An M24 nut holds a stack of counterweights, about 130 kg, on the side of a swinging arm. This part goes between the nut and the outermost weight.

- Nut: 36 mm across flats, tightened to 250 N m, which pulls with 52 kN.
- Weight: mild steel, 240 mm across, with a 36 mm bore that has a 1 mm chamfer.
- The stud's M24 thread passes through. Up to 20 mm of its length is free for this part.
- The stack must stay tight through years of jolts, so the clamped faces must not yield.
- Two per machine, 100 a year.

The nut is no wider across its flats than the bore under it, so without a washer it would pull in. The washer has to carry 52 kN across the edge of that bore.

At 15 mm thick, the ring sheared round the 36 mm bore has π × 36 × 15 = 1,700 mm², and the stress is 31 MPa. A standard M24 washer, 4 mm thick, would see 115 MPa, which mild steel just bears in shear, but bending would dish it.

The nut presses at about 30 mm diameter and the weight holds from 38 mm, outside its chamfer. With that lever of 4 mm the ring is bent by 52,000 × 4 / 2π = 33,000 N mm per radian. The standard washer, 44 mm across and so 9.5 mm wide round its hole, gives way at 235 × 4² / 4 × 9.5 = 8,900 N mm. This one, 42.5 mm wide, gives way at 235 × 15² / 4 × 42.5 = 560,000 N mm. Even with the pressure spread evenly over its whole face, a lever of 25 mm, it is bent by only 210,000 N mm.

The outside is 110 mm. That gives about 8,400 mm² on the weight and a mean pressure of 6 MPa, far below what mild steel bears. The 25 mm hole clears the thread.

Flat, with one hole and no tolerance that matters, it is simply laser-cut from S235 plate. The cut faces need no machining.

CAD program (CadQuery, mm):

```python
"""Weight washer."""

import cadquery as cq

WEIGHT_WASHER_D = 110
WEIGHT_WASHER_T = 15


def make_ring(outside, inside, high):
    return cq.Workplane("XY").circle(outside / 2).circle(inside / 2).extrude(high)


result = make_ring(WEIGHT_WASHER_D, 25, WEIGHT_WASHER_T)
```
